- Holds the right edge of a cart's battery tray, stiffens the deck beside the battery opening and lets the bay's air into seven pipes.
- Datum: cart centre line x = 0, cart middle y = 0, underside of the deck z = 0.
- Crossmembers at y = ±370 take its ends.
- Tray: wall at x = 338; a flange reaches out to x = 395 with its underside at z = -90. M10 bolts at x = 372, y = ±220.
- The deck's edge is at x = 400. The hatch's ribs hang down to z = -70, out to x = 385.
- Air pipes, 48.3 outside, run outward along x at z = -34, y = 0, ±90, ±180, ±270.
- Load: 2.1 kN from the battery and about 4 kN from the deck, both spread.
- The next web outboard is at x = 660. 60 a year.

One leg must lie under the tray and another must stand up to the deck and face the air, which is an angle. S235 angle of 100 x 100 x 10 is sawn to 740, and no bending or seam is needed.

The flat leg's top is at z = -90, where the tray sits. It ends at x = 345, 7 clear of the tray's wall, and is tapped M10 so that bolts go in from above without nuts. The upright leg stands at x = 435 to 445, outside the hatch's ribs, and is welded to the deck.

Seven holes of 48.5 take about half of that leg's height. If only the steel below them carried the 6 kN, 0.56 kN m would give about 125 MPa, so the holes are acceptable. Between them 41.5 of steel still ties the leg to the deck.

The model, in build123d:

```python
"""Vent bearer. The right bearer, where the battery's air pipes begin.

The origin is the angle's outer heel, which lies at x = 445, y = 0, z = -100 in the cart.
From there x runs inboard, y up and z along the cart. HEIGHT, UNDER and AIR_Z are heights above the floor.
"""

from build123d import *

SIDES = (-1, 1)  # toward the two ends of the cart
HEIGHT = 540
PLATE = 10  # thickness of the deck and of the angle's legs
UNDER = HEIGHT - PLATE  # underside of the deck
AIR_PIPES = 7
AIR_PITCH = 90
AIR_Z = 496
AIR_HOLE = 48.5
AIR_Y = [(k - (AIR_PIPES - 1) / 2) * AIR_PITCH for k in range(AIR_PIPES)]
BAY_Y = 370
BEARER, BEARER_TIP = 100, 345
TRAY_BOLT_X = 372
TRAY_BOLT_Y = 220


def outline(points, plane=Plane.XY):
    """A sketch bounded by straight lines, drawn anticlockwise."""
    area = sum(a[0] * b[1] - b[0] * a[1] for a, b in zip(points, points[1:] + points[:1]))
    with BuildSketch(plane) as sketch:
        Polygon(*(points if area > 0 else points[::-1]), align=None)
    return sketch.sketch


BEARER_BOLT = BEARER_TIP + BEARER - TRAY_BOLT_X  # from the heel


def make_battery_bearer():
    with BuildPart() as bearer:
        extrude(outline([(0, 0), (BEARER, 0), (BEARER, PLATE), (PLATE, PLATE), (PLATE, BEARER), (0, BEARER)]), amount=BAY_Y, both=True)
        with Locations(*[Location((BEARER_BOLT, 0, e * TRAY_BOLT_Y), (90, 0, 0)) for e in SIDES]):
            Hole(10 / 2)  # M10
    return bearer.part


BEARER_VENTS = [(0, AIR_Z - UNDER + BEARER, y) for y in AIR_Y]

with BuildPart() as bearer:
    add(make_battery_bearer())
    with Locations(*[Location(at, (0, 90, 0)) for at in BEARER_VENTS]):
        Hole(AIR_HOLE / 2)

result = bearer.part
```
